This is one long side of the welded frame of a powered machinery skate that carries 20 t; 300 are needed a year. Measured from the frame's middle and the floor, it runs to 378 mm each way, where it ends flush with the end plates, and from the belly plate at 12 up to the deck at 140. Bearing walls meet its inner face at 200.5 to 225.5 each side, and corner posts at 342 to 360. There is 12 mm of room outward from that face before the belly plate's flange. A second plate stiffens it between the bearing walls. Each end plate pushes up on it with 24.5 kN, acting 369 mm from the middle. Motor cables pass through a snap-in bush for a 44 mm hole at 117 across and 90 up. Hands meet its edges, and it sees rain and chips.

The plate is a cantilever outside each bearing wall. The lever is 369 - 225.5 = 143.5 mm, so the moment is 3.5 kN m. With 128 mm of height between belly plate and deck, 10 mm of thickness gives 27,300 mm3 and 129 MPa. That is little more than a third of the yield of S355, and the rest is needed at the weld toes, where stress peaks. It also leaves 2 mm to the belly plate's flange.

A flat outline with one hole suits laser cutting, with no tooling. The 44 mm cable hole leaves 28 mm of plate above it and 56 below. The outer edges are then milled with a 0.5 mm chamfer and the corners rounded to 1 mm, for hands and so that paint holds. The frame is painted after welding.

The model, in FreeCAD:

```python
"""Rear plate, lying flat: x runs from the frame's middle, y up from the floor, z inward from the outer face."""

import FreeCAD as App
import Part
from FreeCAD import Vector

FRAME_L = 756
FRAME_TOP = 140
SIDE_T, SIDE_BOTTOM = 10, 12  # the two long plates
EDGE_BREAK, PLATE_CORNER = 0.5, 1  # chamfer and corner radius of the plates, where a hand meets them
HARNESS_X = 117
HARNESS_Z = 90
HARNESS_HOLE = 44


half = FRAME_L / 2
bottom = SIDE_BOTTOM
thick = SIDE_T
cable_hole = HARNESS_HOLE

plate = Part.makeBox(FRAME_L, FRAME_TOP - bottom, thick, Vector(-half, bottom, 0))

upright = [e for e in plate.Edges if abs(e.CenterOfMass.z - thick / 2) < 0.01]
plate = plate.makeFillet(PLATE_CORNER, upright)

rims = [e for e in plate.Edges if abs(e.CenterOfMass.z - thick / 2) > thick / 2 - 0.01]
plate = plate.makeChamfer(EDGE_BREAK, rims)

# for the motor cables
plate = plate.cut(Part.makeCylinder(cable_hole / 2, thick + 2, Vector(HARNESS_X, HARNESS_Z, -1)))

result = plate
Part.show(result)
```
